The cable space in a robot's foot is open underneath and needs a lid. The foot then stands on a flat steel plate, so nothing may project below it.

Requirements, measured from the foot's underside:
- The lid lies in a round recess, 146 mm across and 4 mm deep.
- Eight M3 button-head screws hold it, on a 137 mm circle, the first at 22.5°. Their heads are 1.65 mm high.
- An O-ring of 127 mm bore and 1.5 mm cord lies in a step 1.15 mm deeper than the recess. The lid must press it flat to the recess's floor.
- Protection IP54, in a damp store.
- It is opened only for cable repairs.
- 1000 a year.

Height decides the thickness. The recess is 4 mm deep and the screw heads take 1.65 mm. A 1.5 mm sheet leaves 0.85 mm between the heads and the steel plate.

The disc is 145 mm across, 0.5 mm smaller than the recess all round, so it drops in without fitting. Eight 3.4 mm holes match the screw circle and leave 2.3 mm of metal to the edge. With screws 52 mm apart, the sheet is held down close to the O-ring, which is squeezed by 0.35 mm, or 23 % of its cord.

5052-H32 resists damp without paint. The lid carries no other load, so it needs no ribs or folded rim. A flat disc with round holes comes off the laser complete, apart from tumbling to take off the burr, and it needs no tool of its own.

CAD program (build123d, mm):

```python
"""Base cover. z = 0 is its lower face, 2.5 mm above the foot's underside; z runs up into the foot."""

import math
from collections import namedtuple
from build123d import *

SUNK = 0.3
CLEARANCE = {2: 2.4, 2.5: 2.9, 3: 3.4, 4: 4.5, 5: 5.5, 6: 6.6, 10: 11}
COVER_R = 72.5
COVER_T = 1.5
COVER_SCREWS = 68.5
UP = (Align.CENTER, Align.CENTER, Align.MIN)
Bore = namedtuple("Bore", "at d depth kind pitch", defaults=("plain", None))  # at: on the face, z out of the work


def polar(r, angle):
    return r * math.cos(math.radians(angle)), r * math.sin(math.radians(angle))


def spaced(count, start=0.0):
    return [start + 360 * n / count for n in range(count)]


def around(r, angles, z=0.0, down=False):
    """Places on a circle, looking up or down."""
    return [Pos(*polar(r, a), z) * Rot(180 * down, 0, 0) for a in angles]


def cleared(places, d, depth, kind="plain"):
    return [Bore(at, CLEARANCE[d], depth, kind) for at in places]


def sink_diameter(bore):
    return 2.24 * next(d for d, hole in CLEARANCE.items() if hole == bore.d)  # ISO 10642


def cutters(bores):
    """The room that each hole takes: a thread at its major diameter with the tap drill's run-out, a countersink with its cone."""
    solids = []
    for bore in bores:
        r, wall = bore.d / 2, [(bore.d / 2, 0.5), (bore.d / 2, -bore.depth)]
        if bore.kind == "tap":
            wall += [(r - bore.pitch / 2, -bore.depth), (r - bore.pitch / 2, -bore.depth - 2 * bore.pitch)]
        if bore.kind == "sunk":
            top = sink_diameter(bore) / 2 + SUNK
            wall = [(top, 0.5), (top, 0), (r, r - top), (r, -bore.depth)]
        outline = Wire.make_polygon([(x, 0, z) for x, z in [(0, 0.5), *wall, (0, wall[-1][1])]])
        solids.append(bore.at * Solid.revolve(Face(outline), 360, Axis.Z))
    return solids


def cover_screws(z):
    return around(COVER_SCREWS, spaced(8, 22.5), z, down=True)


with BuildPart() as cover:
    Cylinder(COVER_R, COVER_T, align=UP)
    add(cutters(cleared(cover_screws(0), 3, COVER_T)), mode=Mode.SUBTRACT)

result = cover.part
```
